A 5.8 kg battery pack lies in a robot's chassis under a fixed steel strap. We need something between them that stops the pack from rattling when the robot crosses sills.

The pack's top is 134 mm wide, with 2 mm chamfers along its edges. The strap crosses it from side to side. It is 40 mm wide and 135 mm between its legs, and its underside is 2 mm above the pack. The pack slides in lengthwise under the strap after the strap has been fitted, and comes out the same way for service, so whatever you design has to stay put on the strap. Dry, indoors. One per robot, 1,000 a year.

The gap is 2 mm, so I use foam 3 mm thick. It is squeezed by a third, which takes up the tolerances of pack and strap and still lets a hand push the pack in.

Self-adhesive foam sheet, die-cut, needs no other fastening. The adhesive side goes on the strap, which stays in place while the pack slides past.

The pad is 124 × 36 mm. Across the strap that leaves 2 mm at each edge, so no foam hangs out for the pack to catch. Lengthwise it ends 5.5 mm short of the strap's legs, clear of the bends, and stays on the flat of the pack's top inside the chamfers. The corners have a 2 mm radius, because sharp ones are the first to peel.

The model, in FreeCAD:

```python
"""Battery pad."""

import FreeCAD as App
import Part
from FreeCAD import Vector

PAD_L, PAD_W, PAD_T, FOAM_R = 124, 36, 3, 2

pad = Part.makeBox(PAD_L, PAD_W, PAD_T, Vector(-PAD_L / 2, -PAD_W / 2, 0))
corners = [
    e
    for e in pad.Edges
    if abs(e.CenterOfMass.z - PAD_T / 2) < 1e-6
]
pad = pad.makeFillet(FOAM_R, corners)

result = pad
Part.show(result)
```
